Pulled 2 mm toward the nose, this part frees a pluggable module from its cage; two springs return it. In mm, x runs from the module's front, y from the middle, z from the nose's underside.
- Side pockets: floor |y| 8.575, shell face 9.175, z 4.1–10.1; floor |y| 7.775 at x 38.2–44.3; slot z 5.5–8.7 forward to x 36.
- Cage tabs catch at x 38.2 and must be lifted almost to the shell face.
- Retaining lip: inner face |y| 8.375, z 10.4–11, with a lead-in from z 10.1; x 38.2–42.3.
- Upper slot: x 72.1–76.8, to z 11.
- Springs: Ø1.6 at |y| 7.6, z 7.1, seat x 73; 4.8 N each.
- Stops: x 82.3 below z 4.1, with that corner of the shell rounded 1.2; x 90.4 above z 6.4.
- Recess in the nose's underside, over the bridge: to z 1.2 from x 81.5, to z 2.4 from x 88.2. A soft grip is moulded on from x 88.4, z 0–2.
- Pull: 50 N. Quantity: 200,000 a year.

Both tabs have to lift together, so one U-shaped piece carries both arms, joined by a bridge under the nose. I stamp it from 0.4 mm quarter-hard stainless strip in a progressive die. Annealed strip has less than half the yield strength, about 205 MPa. The 50 N pull would allow it: 25 N an arm, on a lever of at most 9.1 mm from bridge to heel, makes about 110 MPa. But the spring's lug, at about 170 MPa on every pull, would sit too near it.

Each arm is 5.6 mm high, guided by its pocket's edges, and dips 0.8 mm to let the cage's tab in. A 40 degree wedge then rises to a crest just inside the shell's face, and the tip turns inwards so that it cannot stub on the cage. A tang behind the lip keeps the arm from springing out.

The spring's lug is cut from a window and bent inwards. At 4.8 N and a lever of 1.3 mm it sees about 170 MPa. Bends are 0.4 mm inside, one strip thickness. The leg meets the stop at x 82.3, and the heel at x 88.4 leaves exactly 2 mm of travel. Five 2 mm holes in the bridge key the grip.

CAD program (CadQuery, mm):

```python
"""Slider."""

import cadquery as cq
from math import radians, tan

WIDTH, HEIGHT, LENGTH = 18.35, 8.5, 92
HALF = WIDTH / 2
NOSE_LOW = 0
HEAT = NOSE_LOW + 3.4  # the face that the cage's heat sink rides on
BACK = HEAT + HEIGHT
PLAY = 0.1
STRIP = 0.4
BEND_R = 0.4
CORNER_R = 0.25
LEG_R = 1.2
ARM_Y, ARM_Z, ARM_H, TIP_H = HALF - PLAY, 7.1, 5.6, 2.6  # ARM_Y: the outer face, sunk by its side play
ARM_LOW, ARM_HIGH = ARM_Z - ARM_H / 2, ARM_Z + ARM_H / 2
SHOULDER_X = 38.2
TIP_X = 36.3
DIP, DIP_X, DIP_ANGLE, WEDGE_X, WEDGE_ANGLE = 0.8, 42, 30, 38.2, 40
CREST, TIP_IN = 0.15, 0.3  # past the wedge's crest the tip turns in, as a lead-in for the cage
ARM_X = SHOULDER_X + 0.3
TANG_L, TANG_H = 1.5, 0.9  # runs behind a lip of the bottom shell and keeps the arm in
WINDOW_X, WINDOW_END, WINDOW_H, LUG_X, LUG_H, LUG_Y = 70, 73.7, 2.4, 73, 1.4, 6.85
EAR_X, EAR_L, EAR_H = 72.3, 2.2, 0.9
BRIDGE_X, BRIDGE_Z, HEEL_X, HEEL_Z = 82.3, NOSE_LOW + 0.6, 88.4, 6.2  # sunk, so that the grip's root stays within the QSFP-DD nose
KEY_HOLE_X, KEY_HOLE_D, KEY_HOLE_PITCH, KEY_HOLE_N = 90.2, 2, 3.2, 5  # inside the grip
TAB_ROOT_T = 2


def arm_path():
    """The middle of an arm's strip in plan, from the nose's end to the wedge's tip."""
    y = ARM_Y - STRIP / 2
    return [(LENGTH, y), (DIP_X, y), (DIP_X - DIP / tan(radians(DIP_ANGLE)), y - DIP),
            (WEDGE_X, y - DIP), (WEDGE_X - (DIP + CREST) / tan(radians(WEDGE_ANGLE)), y + CREST), (TIP_X, y - TIP_IN)]


def arm_outline():
    """An arm from the side, from the bridge's front round the tip to the nose's end."""
    low, high = ARM_Z - TIP_H / 2, ARM_Z + TIP_H / 2
    return [(BRIDGE_X, ARM_LOW), (ARM_X, ARM_LOW), (ARM_X, low), (TIP_X, low), (TIP_X, high), (ARM_X, high),
            (ARM_X, ARM_HIGH + TANG_H), (ARM_X + TANG_L, ARM_HIGH + TANG_H), (ARM_X + TANG_L, ARM_HIGH),
            (EAR_X, ARM_HIGH), (EAR_X, ARM_HIGH + EAR_H), (EAR_X + EAR_L, ARM_HIGH + EAR_H), (EAR_X + EAR_L, ARM_HIGH),
            (HEEL_X, ARM_HIGH), (HEEL_X, HEEL_Z), (LENGTH, HEEL_Z)]


def strip(outline, points):
    """Draws the edge of a bent strip on a workplane, up one side of its middle line and down the other."""
    for way in (points, points[::-1]):
        path = [cq.Vector(*p) for p in way]
        runs = [(b - a).normalized() for a, b in zip(path, path[1:])]
        sides = [cq.Vector(-u.y, u.x) * (STRIP / 2) for u in runs]
        start, end = path[0] + sides[0], path[-1] + sides[-1]
        outline = outline.moveTo(start.x, start.y) if way is points else outline.lineTo(start.x, start.y)
        for p, u, v, m, n in zip(path[1:-1], runs, runs[1:], sides, sides[1:]):
            setback = r * tan(u.getAngle(v) / 2)
            a, b = p - u * setback + m, p + v * setback + n
            outline = outline.lineTo(a.x, a.y).tangentArcPoint((b.x, b.y), relative=False)
        outline = outline.lineTo(end.x, end.y)
    return outline.close()


def bridge():
    """The channel that joins the arms; the grip is moulded round its end and through its holes."""
    y, z = ARM_Y - STRIP / 2, BRIDGE_Z + STRIP / 2
    channel = strip(
        cq.Workplane("YZ", origin=(BRIDGE_X, 0, 0)), [(-y, ARM_LOW), (-y, z), (y, z), (y, ARM_LOW)]
    ).extrude(LENGTH - BRIDGE_X)
    holes = (
        cq.Workplane("XY", origin=(KEY_HOLE_X, 0, BRIDGE_Z))
        .rarray(1, KEY_HOLE_PITCH, 1, KEY_HOLE_N)
        .circle(KEY_HOLE_D / 2)
        .extrude(STRIP)
    )
    return channel.cut(holes)


y, r = ARM_Y - STRIP / 2, BEND_R + STRIP / 2

side = (
    cq.Workplane("XZ")
    .polyline([(BRIDGE_X, TAB_ROOT_T), *arm_outline(), (LENGTH, TAB_ROOT_T)])
    .close()
    .extrude(-HALF)
)
side = (
    side.edges("|Y")
    .filter(lambda e: e.Center().z > TAB_ROOT_T + 0.1 and abs(e.Center().x - BRIDGE_X) > 0.1)
    .fillet(CORNER_R)
)
side = side.edges(cq.selectors.NearestToPointSelector((BRIDGE_X, HALF / 2, ARM_LOW))).fillet(LEG_R)

window = (
    cq.Workplane("XY")
    .box(WINDOW_END - WINDOW_X, HALF, WINDOW_H, centered=(False, False, True))
    .edges("|Y")
    .fillet(CORNER_R)
    .translate((WINDOW_X, 0, ARM_Z))
)

# the lug that the spring pushes on
lug = strip(
    cq.Workplane("XY", origin=(0, 0, ARM_Z)),
    [(WINDOW_END + 1, y), (LUG_X - STRIP / 2, y), (LUG_X - STRIP / 2, LUG_Y)],
).extrude(LUG_H / 2, both=True)

slider = (
    strip(cq.Workplane("XY"), arm_path())
    .extrude(BACK)
    .intersect(side)
    .cut(window)
    .union(lug)
    .mirror("XZ", union=True)
    .union(bridge())
)

result = slider
```
